- Small gear that reverses one of two rotors in a toy helicopter.
- It turns freely on a fixed upright steel pin, 1.0 mm dia. Heights below are from the seat under it; the ceiling is at 7.55 mm.
- Driven by a nylon pinion: 8 teeth, shift +0.3, axis 3.71 mm away, teeth from 3.25 to 7.35 mm.
- Drives an acetal gear: 72 teeth, shift −0.3, axis 13.12 mm away, teeth from 0.95 to 2.45 mm.
- All teeth: module 0.3, 20°.
- It must clear a second gear above the driven one, on the same axis: tip radius 11.0 mm, from 5.35 to 6.85 mm.
- Speed 12,000 rpm in hover, 15,000 at most. Worst pinion torque 1.3 mN·m, with a rotor blocked.
- Indoors, lightly greased. 500,000 needed a year.

One wheel has to mesh at two heights and then pass a gear it must not touch. I give it 16 teeth over a 4.3 mm face, which covers the driven gear fully and the pinion by at least 1.25 mm. Carried higher, the 5.5 mm toothed part would run into the second gear. Above the teeth it therefore narrows to a 2.8 mm neck, about 0.7 mm clear.

The blocked load is 1.3 / 1.2 = 1.1 N at the pinion. The tooth is 0.75 mm high and, thinned for backlash, only 0.40 mm thick at its root. With the load at its tip that makes 6 × 1.1 × 0.75 / (1.25 × 0.40²) = 25 MPa. Moulded PA6 yields at about 40 MPa when moist, so it carries that, and it is cheap. Grease matters because the pinion is nylon too.

The bore is 1.12 mm for a free fit. A 0.2 mm foot keeps the teeth off the seat. The gate sits in a 0.5 mm deep well in the neck's end, so its scar cannot rub on the ceiling.

CAD program (FreeCAD, mm):

```python
"""Idler. z = 0 is the lower end of the teeth, 0.2 above the seat. Its foot keeps the teeth off the seat, and bears only its own weight. A well sinks the gate's scar below the end of its neck."""

import math
import FreeCAD as App
import Part
from FreeCAD import Vector

MODULE = 0.3
PRESSURE_ANGLE = 20
IDLER_SHIFT = 0.1
DEDENDUM = 1.45
BACKLASH = 0.08
IDLER_TEETH = 16
IDLER_FACE = 4.3
IDLER_H = 7.0
IDLER_NECK_D = 2.8
IDLER_FOOT = 0.2
GATE_WELL = (1.4, 0.5)  # width and depth, in the end of the idler's neck
PIN_D = 1.0
DRAFT = 1


def polar(r, degrees):
    return Vector(r * math.cos(math.radians(degrees)), r * math.sin(math.radians(degrees)), 0)


def post(at, z0, z1, d):
    """A drafted boss or hole along z that is d across at z0."""
    height = abs(z1 - z0)
    d_end = d - 2 * height * math.tan(math.radians(DRAFT))
    return Part.makeCone(d / 2, d_end / 2, height, Vector(*at, z0), Vector(0, 0, z1 - z0))


def tooth_ring(teeth, shift, thinning, addendum=1.0):
    """An involute wheel's outline, with a tooth on +x."""
    alpha, r = math.radians(PRESSURE_ANGLE), MODULE * teeth / 2
    base, tip, root = r * math.cos(alpha), r + MODULE * (addendum + shift), r - MODULE * (DEDENDUM - shift)
    involute = lambda a: math.tan(a) - a
    half = lambda q: math.degrees((MODULE * (math.pi / 2 + 2 * shift * math.tan(alpha)) - thinning) / (2 * r) + involute(alpha) - involute(math.acos(min(1, base / q))))
    start, pitch, edges = max(base, root), 360 / teeth, []
    radii = (start, (start + tip) / 2, tip)
    for k in range(teeth):
        rise, fall = ([polar(q, k * pitch + side * half(q)) for q in radii] for side in (-1, 1))
        foot, next_foot = polar(root, k * pitch + half(start)), polar(root, (k + 1) * pitch - half(start))
        if root < base:
            edges.append(Part.makeLine(polar(root, k * pitch - half(start)), rise[0]))
        edges += [Part.Arc(*rise).toShape(), Part.makeLine(rise[2], fall[2]), Part.Arc(*fall[::-1]).toShape()]
        if root < base:
            edges.append(Part.makeLine(fall[0], foot))
        edges.append(Part.makeLine(foot, next_foot))
    return Part.Face(Part.Wire(edges))


idler = tooth_ring(IDLER_TEETH, IDLER_SHIFT, BACKLASH, 1.05).extrude(Vector(0, 0, IDLER_FACE))
idler = idler.fuse([post((0, 0), IDLER_FACE, IDLER_H, IDLER_NECK_D), post((0, 0), 0, -IDLER_FOOT, IDLER_NECK_D)]).removeSplitter()

bore_r = PIN_D / 2 + 0.06
idler = idler.cut(Part.makeCylinder(bore_r, 3 * IDLER_H, Vector(0, 0, -1.5 * IDLER_H)))
bore_mouth = [
    e for e in idler.Edges
    if isinstance(e.Curve, Part.Circle)
    and abs(e.Curve.Radius - bore_r) < 1e-4
    and abs(e.Curve.Center.z + IDLER_FOOT) < 1e-4
]
idler = idler.makeChamfer(0.3, bore_mouth)

width, depth = GATE_WELL
idler = idler.cut(Part.makeBox(IDLER_NECK_D, width, depth, Vector(0, -width / 2, IDLER_H - depth)))

result = idler
Part.show(result)
```
